This bracket ties the front end of an air cylinder to a plywood deck. The cylinder's axis is 38 mm above the deck, and its square front cap is 64 mm wide. Two lower M8 tie rods stick out 13 mm from the cap's face, 23.25 mm each side of the axis and 23.25 mm below it; their nuts clamp the bracket. A gland 26 mm in diameter also projects from the cap on the axis. A second foot, bolted to the same deck, holds the cylinder's rear face, 140 mm behind the front cap's face.

Four M5 bolts rise through the deck, 22 mm each side of the axis, in rows 23 and 45 mm ahead of the cap's face, with nuts on top. The bracket must take the cylinder's full 589 N along its axis. One is needed, for an indoor combat robot.

A folded angle fits: one flange against the cap, the other forward along the deck. I use 3 mm S235. If this foot takes all 589 N at the tie rods, 13.25 mm above the middle of its sheet, the fold bends with about 7.8 N m. Across 64 mm of width that is roughly 81 MPa. The thrust itself runs 23.25 mm above the tie rods and tips the cylinder with 13.7 N m; the front and rear feet hold that between them, with about 98 N up at one and down at the other.

The upright is only 27 mm high, enough to surround the two 9 mm tie-rod holes. Its top edge has a shallow round notch of 15 mm radius about the cylinder's axis, 2 mm clear of the gland.

The foot runs 58 mm forward, which leaves 13 mm beyond the second row of bolts. The first row stands clear of the tie rods' ends, so a socket fits over its nuts. Outline and bolt holes are laser cut. The tie-rod holes are drilled after folding, so the bend's tolerance doesn't shift their height.

The part in build123d (millimetres):

```python
"""Front foot. Its upright stands on y = 0 with the two lower tie rods through it; the foot runs toward -y."""

import math
from build123d import *

UP = (0, 0, 1)
FRONT = (0, -1, 0)
STANDING = (Align.CENTER, Align.CENTER, Align.MIN)
SIDES = (1, -1)
M5_CLEAR = 5.5
M8_CLEAR = 9
DECK_Z, DECK_T = 110, 12
DECK_TOP = DECK_Z + DECK_T
CYL_Z = 160
CAP_W = 64
TIE_PITCH = 46.5
GLAND_D = 26
TIES = [(x * TIE_PITCH / 2, y * TIE_PITCH / 2) for y in (-1, 1) for x in (-1, 1)]
FOOT_T = 3
FOOT_H = 27
FRONT_FOOT = 58
FOOT_BOLT_IN = 13
FOOT_BOLT_X = 22
FRONT_FOOT_ROWS = (FRONT_FOOT - FOOT_BOLT_IN, 23)


def at(point, way=UP):
    """A place whose z axis points that way."""
    return Plane(point, z_dir=way).location


def holes(points, way, d, depth, sink=0):
    """Holes into the piece being built, from each point; sink is the mouth of a 90 degree countersink."""
    with Locations(*[at(point, way) for point in points]):
        Cylinder(d / 2, depth, align=STANDING, mode=Mode.SUBTRACT)
        if sink:
            Cone(sink / 2, d / 2, (sink - d) / 2, align=STANDING, mode=Mode.SUBTRACT)


def strip(points, t, radii):
    """The section of a bent sheet that lies left of a line through the points, with these inner radii at its corners."""
    points = [Vector(p) for p in points]
    ways = [(b - a).normalized() for a, b in zip(points, points[1:])]
    lefts = [Vector(-w.Y, w.X) for w in ways]
    edges = [Edge.make_line(points[k], points[k] + lefts[k] * t) for k in (0, -1)]
    for off in (0, t):
        here = points[0] + lefts[0] * off
        for k, r in enumerate(radii):
            turn = math.atan2(ways[k].cross(ways[k + 1]).Z, ways[k].dot(ways[k + 1]))
            corner = points[k + 1] + (lefts[k] + lefts[k + 1]) * (off / (1 + math.cos(turn)))
            back = (r + t - off if turn > 0 else r + off) * math.tan(abs(turn) / 2)
            start, end = corner - ways[k] * back, corner + ways[k + 1] * back
            edges += [Edge.make_line(here, start), Edge.make_tangent_arc(start, ways[k], end)]
            here = end
        edges.append(Edge.make_line(here, points[-1] + lefts[-1] * off))
    return Face(Wire(edges))


length = FRONT_FOOT
rows = FRONT_FOOT_ROWS

axis = CYL_Z - DECK_TOP
with BuildPart() as foot:
    with BuildSketch(Plane.YZ):
        add(strip([(-length, 0), (0, 0), (0, FOOT_H)], FOOT_T, [FOOT_T]))
    extrude(amount=CAP_W / 2, both=True)
    holes([(0, 0, axis)], FRONT, GLAND_D + 4, FOOT_T)
    holes([(x, 0, axis + y) for x, y in TIES[:2]], FRONT, M8_CLEAR, FOOT_T)
    holes([(s * FOOT_BOLT_X, -y, 0) for y in rows for s in SIDES], UP, M5_CLEAR, FOOT_T)

result = foot.part
```
